Please design the top member of the portal that carries the rear of the deck on a tracked carrier. Work from the machine's centre plane. Two legs, 70 mm square outside, stand with their centre lines 320 mm to each side of it. Their tops are cut at 45°, so each corner is a mitre. The deck rests on your upper face, which has to be flat, and may press anywhere along it with up to 11 kN. The supports beyond the legs can roll, so each corner also passes on 1.3 kN m in the same sense. The tracks' inner edges run 380 mm from the centre plane. The portal lives in mud and rain and is hosed down. We build 200 machines a year, with one bar in each.

Bending at the middle decides the section. A central 11 kN on a 640 mm span gives 11 × 0.64 / 4 = 1.76 kN m, and the corners add 1.3, so about 3.1 kN m in all.

The legs fix the outside at 70 mm square. With a 5 mm wall the section modulus is about 24 cm³, and the stress about 127 MPa. That is a little over half the yield of S235, which leaves room for bumps, so a dearer steel gains nothing.

I saw the bar from square tube with a 45° cut at each end. It is 710 mm long on top and 570 mm underneath, and stays 25 mm clear of each track. The mitres let all four walls meet the leg's walls and close the tube's ends against mud. The tube's own face is the deck seat, so nothing needs machining. The bar is painted with the frame.

CAD program (FreeCAD, mm):

```python
"""Portal bar. z runs along the tube's axis from one leg's centre line, so the machine's centre plane is at z = 320; +x is up."""

import math
import FreeCAD as App
import Part
from FreeCAD import Vector

TUBE_WALL = 5
PORTAL_TUBE = 70
PORTAL_HALF = 355
PORTAL_LEG_X = PORTAL_HALF - PORTAL_TUBE / 2


def oblong(w, h, r, z0, z1):
    bar = Part.makeBox(w, h, z1 - z0, Vector(-w / 2, -h / 2, z0))
    return bar.makeFillet(r, [e for e in bar.Edges if e.BoundBox.ZLength > 1])


def box_tube(w, h, wall, length, mitres=(0, 0)):
    """Mitres: the saw's angles at the two ends, across the width."""
    lean = [w / 2 * math.tan(math.radians(m)) for m in mitres]
    tube = oblong(w, h, 2 * wall, -w, length + w).cut(oblong(w - 2 * wall, h - 2 * wall, wall, -w, length + w))
    points = [(-w, -2 * lean[0]), (w, 2 * lean[0]), (w, length + 2 * lean[1]), (-w, length - 2 * lean[1])]
    side = Part.Face(Part.makePolygon([Vector(x, -h, z) for x, z in points + points[:1]]))
    return tube.common(side.extrude(Vector(0, 2 * h, 0)))


# width, height, wall, length, mitres
result = box_tube(PORTAL_TUBE, PORTAL_TUBE, TUBE_WALL, 2 * PORTAL_LEG_X, (-45, 45))
Part.show(result)
```
